For the daylight camera in an aircraft's turning head we need a clear-sighted window, 150 a year.

It lies in a frame; measure from the cameras' tilt axis and the head's middle plane. The frame's ledge is round, radius 64.1 mm, from the front to 97° below forward, then flat running aft. The rebate reaches from the middle plane, where another window begins, to 40.2 mm right, and from 6.2 mm above the axis to 72.2 mm along the flat. Its upper outer corner has a 12.2 mm radius. The rim stands 1.1 mm above the ledge, and nothing may stand proud of it. The free opening is 33 mm wide.

The lens, 29 mm in diameter, sweeps the whole curve. A landing airbag presses on the outside with 4 kPa, and grit and rain strike it in flight.

The lens looks through every part of the curve, so the window is one strip without a joint. Polycarbonate is transparent and does not shatter under grit or a hard landing. Bare, though, it is soft, and grit would soon scratch it dull in front of the lens: so the sheet is ordered with a hard coat on the outside, of a grade that can be bent hot. The bend stretches that face by only 0.8%. The inside stays bare for the glue. The sheet curves one way only, so it is milled flat, about 188 × 40 mm, and bent hot over a form. A laser would scorch and yellow its edges. Bent cold, it would keep pulling at its glue. Beside the bent strip, the program draws the flat outline for milling, seen from the coated side: milled from the other side, the round corner would come out at the middle plane.

At 1 mm thick, with 0.1 mm of glue, it lies flush with the rim. Across the 33 mm opening 4 kPa gives about 3.3 MPa, far below what the material stands.

The outline stays 0.2 mm inside the rebate, with a 12 mm corner, and 0.1 mm short of the middle plane, so that it does not touch the other window.

CAD program (build123d, mm):

```python
"""Day window."""

import math
from build123d import *

CUT, KEEP = Mode.SUBTRACT, Mode.INTERSECT
SIDES = LEFT, RIGHT = -1, 1
BOND = 0.1  # glue line
HEAD_R = 63
HEAD_HALF = 47
HEAD_REAR = 92
HEAD_REAR_R = 52
HEAD_CORNER = 5
CHEEKS = {LEFT: [(HEAD_HALF, -HEAD_R, HEAD_REAR, HEAD_R, HEAD_REAR_R), (55, -62, 89, 56, 47), (63, -57, 79, 47, 41), (70, -45, 60, 37, 33), (75, -22, 36, 23, 21)],
          RIGHT: [(HEAD_HALF, -HEAD_R, HEAD_REAR, HEAD_R, HEAD_REAR_R), (54, -61, 80, 57, 48), (60, -56, 62, 50, 43), (66, -43, 46, 39, 35), (70, -20, 28, 22, 20)]}  # y, front, rear, radius, half height at the rear
WINDOW_HALF = 40
WINDOW_T = 1  # polycarbonate sheet, hard-coated on the outside
WINDOW_TOP = 6
WINDOW_END = 72
WINDOW_CORNER = 12
WINDOW_SEAM = 0.1
BEZEL_T = 1.1
WINDOW_LIFT = BEZEL_T + BOND
HEAD_SLOPE = math.degrees(math.acos(HEAD_R / math.hypot(HEAD_REAR, HEAD_REAR_R)) + math.atan2(HEAD_REAR_R, HEAD_REAR))  # where the flat top leaves the round, from aft


def prism(corners, run):
    return Solid.extrude(Face(Wire.make_polygon(corners)), Vector(run))


def both(half):
    return -half, half


def head_outline(y, front, rear, radius, rear_half, wall=0):
    """The head seen from the side: round in front, with flat top and bottom running back to the rear wall."""
    centre = front + radius
    slope = math.acos(radius / math.hypot(rear - centre, rear_half)) + math.atan2(rear_half, rear - centre)
    radius, rear = radius - wall, rear - wall
    rear_half = (radius - (rear - centre) * math.cos(slope)) / math.sin(slope)
    corner = HEAD_CORNER - wall
    tangent = corner * math.tan(slope / 2)
    on = lambda x, z, r, angle, way: Vector(x + r * math.cos(angle), y, way * (z + r * math.sin(angle)))
    a, b = (on(centre, 0, radius, slope, way) for way in (1, -1))
    lower, upper = ([on(rear - corner, rear_half - tangent, corner, slope * k / 2, way) for k in (2, 1, 0)] for way in (-1, 1))
    return Wire([Edge.make_three_point_arc(a, (front + wall, y, 0), b), Edge.make_line(b, lower[0]), Edge.make_three_point_arc(*lower), Edge.make_line(lower[2], upper[2]), Edge.make_three_point_arc(*upper[::-1]), Edge.make_line(upper[0], a)])


def head_band(y, wall):
    return Solid.extrude(Face(head_outline(y[0], *CHEEKS[LEFT][0][1:], wall)), Vector(0, y[1] - y[0], 0))


BOTTOM = Rot(0, HEAD_SLOPE - 90, 0) * Pos(0, 0, -HEAD_R)


def window_zone(inset, end=WINDOW_END):
    """All that lies over the windows, from their upper end round to their rear edge."""
    half, top = WINDOW_HALF - inset, WINDOW_TOP - inset
    rear = [(BOTTOM * Pos(end - inset, -HEAD_HALF, z)).position for z in (-20, 20)]
    with BuildPart() as zone:
        with BuildSketch(Plane.YZ):
            with Locations((0, top - 99)):
                RectangleRounded(2 * half, 2 * 99, WINDOW_CORNER - inset)
        extrude(amount=99, both=True)
        add(prism([(0, -HEAD_HALF, 20), (-90, -HEAD_HALF, 20), (-90, -HEAD_HALF, -99), *rear], (0, 2 * HEAD_HALF, 0)), mode=KEEP)
    return zone.part


y = (WINDOW_SEAM, HEAD_HALF)
t = WINDOW_T

with BuildPart() as strip:
    add(head_band(y, -WINDOW_LIFT - t))
    add(head_band(both(HEAD_HALF), -WINDOW_LIFT), mode=CUT)
    add(window_zone(0), mode=KEEP)

r = HEAD_R + WINDOW_LIFT + t / 2  # the middle of the sheet keeps its length in the bend
length = WINDOW_END + r * (math.radians(180 - HEAD_SLOPE) + math.asin(WINDOW_TOP / r))

with BuildSketch() as flat:  # the outline for milling, with the hard coat up; x runs to the upper end, y to the right
    with Locations((0, WINDOW_SEAM)):
        Rectangle(length, WINDOW_HALF - WINDOW_SEAM, align=(Align.MIN, Align.MIN))
    fillet(flat.vertices().sort_by_distance((length, WINDOW_HALF))[0], WINDOW_CORNER)

result = strip.part
```
